- Turns a gripper's slewing ring, to and fro, all day.
- Ring: straight external teeth, module 4, 140 teeth, 20 degree pressure angle, 50 mm face width. The axes are 400 mm apart.
- Shaft: 32 mm, with a parallel key 10 x 8 x 40 mm. The pinion sits against a shoulder 3 mm below the upper edge of the ring's teeth, and is held from below by a screw and a disc.
- Room: a turning plate lies 27 mm below the ring's teeth.
- Peak torque: 270 N m, in both directions.
- Surroundings: open to dust, greased automatically.
- One a machine, 20 machines a year.

The distance of 400 mm and module 4 call for 2 x 400 / 4 - 140 = 60 teeth, so the pitch diameter is 240 mm. The face is 45 mm wide: with 3 mm above it, 2 mm of the ring's teeth remain below, and the pinion is always in full mesh.

The teeth are lightly loaded: 270 N m at 120 mm is 2.3 kN. The keyway is the harder case. At the shaft's 16 mm radius the key pushes with 16.9 kN on 30 x 3 mm, which is 188 MPa, back and forth. That is too close to mild steel's 215 MPa at this thickness, so the pinion is 42CrMo4.

A turned blank is broached and hobbed. The teeth are induction-hardened against dust and wear, the bore is ground, and the piece is blackened. A 0.5 mm lead-in at each end of the bore helps it on to the shaft.

The model, in build123d:

```python
"""Turning pinion."""

from functools import cache
from math import acos, cos, pi, radians, sin, tan
from build123d import *

LEAD_IN = 0.5
PRESSURE = 20
PINION_BORE = 32
KEY_W = 10
KEY_WAY = 3.3
KEY_CORNER = 0.5
C_MODULE = 4
C_TEETH = 60
C_PINION_W = 45
C_BACKLASH = 0.2
SIDES = (-1, 1)
LOW = (Align.CENTER, Align.CENTER, Align.MIN)


def disc(d, z0, z1, at=((0, 0),), mode=Mode.ADD):
    """Adds round bosses between two heights to the piece that is being built."""
    with Locations(*[(x, y, min(z0, z1)) for x, y in at]):
        Cylinder(d / 2, abs(z1 - z0), align=LOW, mode=mode)


def bore(d, z0, z1, at=((0, 0),)):
    disc(d, z0, z1, at, Mode.SUBTRACT)


def span(x0, x1, y0, y1, radius=0):
    """A rectangular sketch between limits."""
    with BuildSketch() as sketch:
        with Locations(((x0 + x1) / 2, (y0 + y1) / 2)):
            Rectangle(x1 - x0, y1 - y0)
        if radius:
            fillet(sketch.vertices(), radius)
    return sketch.sketch


def gear_outline(module, teeth, pressure, height, backlash):
    """Involute teeth, one of them on +x. height: the normal module."""
    pitch_r = module * teeth / 2
    base_r, root_r, tip_r = pitch_r * cos(pressure), pitch_r - 1.25 * height, pitch_r + height
    involute = lambda r: tan(acos(base_r / r)) - acos(base_r / r)
    half = lambda r: (pi * module / 2 - backlash) / (2 * pitch_r) + involute(pitch_r) - involute(max(r, base_r))
    start = max(base_r, root_r)
    radii = [start + (tip_r - start) * (k / 4) ** 1.5 for k in range(5)]
    edges = []
    for k in range(teeth):
        point = lambda r, a: (r * cos(a + 2 * pi * k / teeth), r * sin(a + 2 * pi * k / teeth), 0)
        for side in SIDES:
            edges.append(Edge.make_spline([point(r, side * half(r)) for r in radii]))
            if start > root_r:
                edges.append(Edge.make_line(point(root_r, side * half(start)), point(start, side * half(start))))
        edges.append(Edge.make_three_point_arc(point(tip_r, -half(tip_r)), point(tip_r, 0), point(tip_r, half(tip_r))))
        edges.append(Edge.make_three_point_arc(point(root_r, half(start)), point(root_r, pi / teeth), point(root_r, 2 * pi / teeth - half(start))))
    return Face(Wire(edges))


def keyed_bore(width):
    """A pinion's bore between z = 0 and its width, with the keyway on +x and a lead-in at each end."""
    bore(PINION_BORE, 0, width)
    for z, turn in ((0, 0), (width, 180)):
        with Locations(Pos(0, 0, z) * Rot(turn, 0, 0)):
            Cone(PINION_BORE / 2 + LEAD_IN, PINION_BORE / 2, LEAD_IN, align=LOW, mode=Mode.SUBTRACT)
    extrude(span(0, PINION_BORE / 2 + KEY_WAY, -KEY_W / 2, KEY_W / 2, KEY_CORNER), width, mode=Mode.SUBTRACT)


@cache
def make_turning_pinion():
    with BuildPart() as piece:
        extrude(gear_outline(C_MODULE, C_TEETH, radians(PRESSURE), C_MODULE, C_BACKLASH), C_PINION_W)
        keyed_bore(C_PINION_W)
    return piece.part


result = make_turning_pinion()
```
